This panel closes the back of a floor scrubber above its battery cover, and roofs the bay behind the upper tank; the batteries and a blower motor inside need air. From the centre of the cover's top edge, on the rear face of the tank, M6 threads lie 230 to either side at heights of 25 and 120, a drain hose 40 thick passes 60 to the left at 90, and a charging socket, 60 × 30 with M4 screws 78 apart, sits 135 to the right at 50. The bay is 400 wide, its roof ends 148 ahead at the upper tank, whose underside is at 148, and a cable grommet for a 32 hole goes through the roof 100 ahead and 70 to the right; hirers plug the charger in daily, and 400 are needed a year.

Back and roof meet at a right angle, so one sheet with one bend does both and leaves no joint for water. It is S235, 2 thick, laser-cut, folded and powder-coated.

The upright part is 492 wide, to reach the four threads beside the bay, and starts 3 above the battery cover, which can then come off alone. The roof is only 386 wide, so it slips into the 400 bay from behind, and its top lies level with the upper tank's underside.

Twelve slots of 48 × 6, in two columns beside the hose, give about 3,400 mm² for air; at 6 high they keep fingers out. The hose has a 48 hole, 4 clear all round, so it can be drawn through. The socket's cut-out is 61 × 31, with a 4.5 hole to either side for its screws.

The model, in OpenSCAD:

```openscad
// Rear panel: x ahead from the rear axle, y to the left, z up from the floor. The centre of the battery cover's top edge, from which the brief measures, is at (-200, 0, 655).

$fn = 96;
eps = 0.5;

SIDES = [-1, 1];  // right, left
CLEAR_4 = 4.5;
CLEAR_6 = 6.6;
BODY_REAR = -200;
SEAM_Z = 803;
BAY_HALF = 195;
STEP_X = -52;
COVER_HALF = 246;
COVER_Z = [348, 655];
PANEL_SCREWS = [for (s = SIDES, z = [680, 775]) [s * 230, z]];
DRAIN_AT = [10, 60];
DRAIN_Z = 745;
CHARGE_AT = [-135, 705];
CHARGE_BODY = [60, 30];
BOX_WAY = [-100, -70];
BOX_WAY_D = 32;
CHARGE_SCREWS = [for (s = SIDES) CHARGE_AT + [s * 39, 0]];

t = 2;         // sheet thickness
inside_r = 2;  // inside radius of the bend
z0 = COVER_Z[1] + 3;
half = BAY_HALF - 2;
bend = inside_r + t;

// A rectangle with round corners, from its low corner.
module oblong(size, r) {
    offset(r = r) offset(delta = -r) square(size);
}

// A round-ended slot that lies along x.
module slot(length, width) {
    hull()
        for (s = SIDES)
            translate([s * (length - width) / 2, 0]) circle(d = width);
}

// A cross outline (y, z) drawn out from x0 to x1.
module along(x0, x1) {
    translate([x0, 0, 0])
        rotate([90, 0, 90])
            linear_extrude(x1 - x0) children();
}

// The side outline (x, z) below and ahead of the bend, at radius r from its centre.
module under_bend(r, over = 0) {
    c = [BODY_REAR + inside_r, SEAM_Z - bend];
    hull() {
        translate(c) circle(r);
        polygon([
            [c[0] - r, z0 - over],
            [STEP_X + over, z0 - over],
            [STEP_X + over, c[1] + r]
        ]);
    }
}

module folded_sheet() {
    rotate([90, 0, 0])
        linear_extrude(2 * half, center = true)
            difference() {
                under_bend(bend);
                under_bend(inside_r, eps);
            }
}

module rear_openings() {
    for (p = PANEL_SCREWS) translate(p) circle(d = CLEAR_6);
    translate([DRAIN_AT[1], DRAIN_Z]) circle(d = 48);
    translate(CHARGE_AT - CHARGE_BODY / 2 - [0.5, 0.5])
        oblong(CHARGE_BODY + [1, 1], 4.5);
    for (p = CHARGE_SCREWS) translate(p) circle(d = CLEAR_4);
    // they air the batteries and the blower's motor
    for (u = [-30, 140], v = [690 : 16 : 770])
        translate([u, v]) slot(48, 6);
}

difference() {
    union() {
        folded_sheet();
        along(BODY_REAR - t, BODY_REAR)
            translate([-COVER_HALF, z0])
                oblong([2 * COVER_HALF, SEAM_Z - bend - 6 - z0], 10);
    }
    along(BODY_REAR - t - eps, BODY_REAR + eps) rear_openings();
    translate([BOX_WAY[0], BOX_WAY[1], SEAM_Z - t - eps])
        cylinder(d = BOX_WAY_D, h = t + 2 * eps);
}
```
